- Part of a suction pad's sprung mount on a glass lifter. It closes the outer spring and stops the pad when the pane hangs below it.
- Datum: the frame arm's outer face, with a 20.5 mm hole.
- A 20 mm round stem passes through arm and part, and slides.
- Spring: 33 mm outside, 27.4 mm inside, 24 mm long when the pad is at rest. It stands on the arm.
- A 6 mm linch pin through the stem holds the part. At rest the pin's near side lies 27 mm from the datum.
- The pad may move 5 mm away from the arm, then it must stop solidly.
- The stop carries up to 5.9 kN.
- Slipped on and off by hand on site, in wet and dirt. 800 needed a year.

The part is a flange with a sleeve: the flange holds the spring, the sleeve is the stop. Both are round, so it is turned from bar in free-cutting steel, which suits 800 simple pieces a year. The stress is low enough for it.

The flange is 34 mm across, just over the spring, and 3 mm thick. It fills the room between the spring's end at 24 mm and the linch pin at 27 mm.

The sleeve runs down inside the spring and ends 5 mm above the arm. When the pane hangs below, the springs give way until the sleeve lands, and the load then goes from pin to arm through solid steel. Its 26.5 mm outside leaves 0.9 mm in the spring. With the edge chamfered, about 180 mm² bear on the arm: 5,900 / 180 = 33 MPa.

The bore is 20.5 mm, so the cap slides on the stem even when dirty. Bare free-cutting steel would soon rust in the wet and bind there, so the cap is zinc-plated after turning.

CAD program (CadQuery, mm):

```python
"""Spring cap. Its sleeve lands on the arm and carries the pane when the pads face down."""

import cadquery as cq

FLOAT, PAD_SPRING_L = 5, 24
STEM_D = 20
STOP_D = 26.5
CAP_D, CAP_FLANGE = 34, 3

# Half the section of a turned piece, from (diameter, z) corners.
SPRING_CAP_PROFILE = [(STEM_D + 0.5, FLOAT), (STOP_D - 1, FLOAT), (STOP_D, FLOAT + 0.5), (STOP_D, PAD_SPRING_L), (CAP_D, PAD_SPRING_L),
                      (CAP_D, PAD_SPRING_L + CAP_FLANGE), (STEM_D + 0.5, PAD_SPRING_L + CAP_FLANGE)]

result = (
    cq.Workplane("XZ")
    .polyline([(d / 2, z) for d, z in SPRING_CAP_PROFILE])
    .close()
    .revolve(360, (0, 0), (0, 1))
)
```
